A robot's wiring bundle rises through the middle of its hollow base and twists there as the arm turns. This part holds the bundle on the axis, just above the floor.

Heights are from the floor's upper face, distances from the vertical axis.

- The bundle wears a rubber sleeve, 16 mm across and 18 long, centred on the axis at height 35. A 3.6 mm cable tie holds it.
- The floor is open within 39 mm of the axis and flat from there to 56.
- Two M4 screws come up through the floor, 45 mm in front of the axis and 11 to each side. They stand 4.2 mm proud.
- The bundle pulls with up to 10 N in any direction.
- The part goes in through an opening 62 mm wide.
- Dry indoor air. 800 a year.

An angle of 1.5 mm steel does this with one bend. Laser cutting makes the outline and all holes in one go, so 800 a year need no tool.

The upright stands 8 mm from the axis, so the sleeve lies against it when centred. Two 3 x 6 mm slots, 11 mm apart, take the tie. The sheet ends 6 mm above the tie's middle, inside the sleeve's length, so its edge never meets the wires.

The foot overhangs the floor's opening and runs out to 52 mm. The screws stand too little proud for a loose nut and come from below, so the foot has two 5.4 mm holes for self-clinching M4 nuts. Between these holes and the edges 25 mm of the 36 mm width remain. There 10 N in the worst direction gives about 560 N mm, or 60 MPa, well under the steel's yield.

The part in FreeCAD (millimetres):

```python
"""Strap plate. The floor's upper face is at z = 13; the bundle's axis is x = y = 0, and +x is the front."""

import math
import FreeCAD as App
import Part
from FreeCAD import Vector

UP = Vector(0, 0, 1)
DOWN = Vector(0, 0, -1)
CLINCH = {3: (4.2, 6.3, 1.5), 4: (5.4, 7.9, 2)}  # hole, body and height of a self-clinching nut


BASE_FLOOR = 13
SHEET_T, BEND_R = 1.5, 1.5
TIE_SLOT = (6, 3)
TIE_PITCH = 11
TIE_LAND = 6
SLEEVE_D = 16
STRAP_T, STRAP_W, STRAP_X, STRAP_TIE_Z = SHEET_T, 36, (SLEEVE_D / 2, 52), 48
STRAP_TOP = STRAP_TIE_Z + TIE_LAND
STRAP_NUTS = [Vector(45, y, BASE_FLOOR + STRAP_T) for y in (-11, 11)]


def bent_section(y, corners, thickness=SHEET_T):
    """The section of a bent sheet whose middle runs through these corners."""
    (x_end, _), (x, z), (_, z_end) = corners
    cx = x + BEND_R + thickness / 2
    cz = z + BEND_R + thickness / 2

    def side(r):
        """The foot's end, the two ends of the bend with its middle between them, and the upright's end."""
        m = r * math.sqrt(0.5)
        return [Vector(x_end, y, cz - r), Vector(cx, y, cz - r), Vector(cx - m, y, cz - m),
                Vector(cx - r, y, cz), Vector(cx - r, y, z_end)]

    a = side(BEND_R + thickness)
    b = side(BEND_R)
    edges = [
        Part.LineSegment(a[0], a[1]).toShape(),
        Part.Arc(a[1], a[2], a[3]).toShape(),
        Part.LineSegment(a[3], a[4]).toShape(),
        Part.LineSegment(a[4], b[4]).toShape(),
        Part.LineSegment(b[4], b[3]).toShape(),
        Part.Arc(b[3], b[2], b[1]).toShape(),
        Part.LineSegment(b[1], b[0]).toShape(),
        Part.LineSegment(b[0], a[0]).toShape(),
    ]
    return Part.Face(Part.Wire(edges))


def tie_slots(x, y, z):
    """Two slots for a cable tie, through an upright sheet."""
    r = TIE_SLOT[1] / 2
    h = TIE_SLOT[0] / 2 - r
    slots = []
    for yc in (y - TIE_PITCH / 2, y + TIE_PITCH / 2):
        p1, p2 = Vector(x - 3, yc + r, z - h), Vector(x - 3, yc + r, z + h)
        p3, p4 = Vector(x - 3, yc - r, z + h), Vector(x - 3, yc - r, z - h)
        outline = Part.Wire([
            Part.LineSegment(p1, p2).toShape(),
            Part.Arc(p2, Vector(x - 3, yc, z + h + r), p3).toShape(),
            Part.LineSegment(p3, p4).toShape(),
            Part.Arc(p4, Vector(x - 3, yc, z - h - r), p1).toShape(),
        ])
        slots.append(Part.Face(outline).extrude(Vector(6, 0, 0)))
    return slots


x, z = STRAP_X[0] + STRAP_T / 2, BASE_FLOOR + STRAP_T / 2
section = bent_section(-STRAP_W / 2, [(STRAP_X[1], z), (x, z), (x, STRAP_TOP)], STRAP_T)
plate = section.extrude(Vector(0, STRAP_W, 0))
plate = plate.cut(tie_slots(x, 0, STRAP_TIE_Z))
# the nuts' holes, drilled from 1 mm above the sheet to 1 mm below it
plate = plate.cut([Part.makeCylinder(CLINCH[4][0] / 2, STRAP_T + 2, spot + UP, DOWN) for spot in STRAP_NUTS])

result = plate
Part.show(result)
```
